In a crash, a pouch cell must not strike the hard walls of its box. We want a cushion for each end of the cell: two to a box, 200,000 a year.

Measured from the centre of the cell's end face (mm):
- The end face is 25 wide and 7.5 high, with corners rounded to 1.5.
- A flat wall stands 1.5 from the face, at both ends.
- At one end two leads, 1.3 thick, leave the face at 10.3 to either side. The cushion must keep clear of them.

The cell weighs 16 g and pushes with up to 7 N. The cushion has to stay in place while the cell is laid in the box, and take up any rattle.

A flat pad of soft foam does this, and the same pad serves both ends.

- **Thickness:** 2 mm in a gap of 1.5 mm. The pad is squeezed by a quarter and holds the cell without rattle.
- **Width:** 16 mm. Its edge lies 8 mm from the centre, and a lead's near side at 10.3 − 0.65 = 9.65 mm, so 1.65 mm stays free.
- **Height:** 7 mm, nearly the full face. The area is about 112 mm², so 7 N adds only 0.06 MPa and the pouch is not dented.
- **Process:** cut with a steel-rule die from self-adhesive foam strip. The adhesive holds the pad on the cell during assembly. The 1 mm corner radii are easy to bend into the rule and leave no sharp tips to peel.

The model, in build123d:

```python
"""Cell pad."""

from functools import cache
from build123d import *

PAD_W = 16
PAD_H = 7
PAD_T = 2
PAD_R = 1


@cache
def make_cell_pad():
    with BuildPart() as pad:
        with BuildSketch():
            RectangleRounded(PAD_W, PAD_H, PAD_R)
        extrude(amount=PAD_T)
    return pad.part


result = make_cell_pad()
```
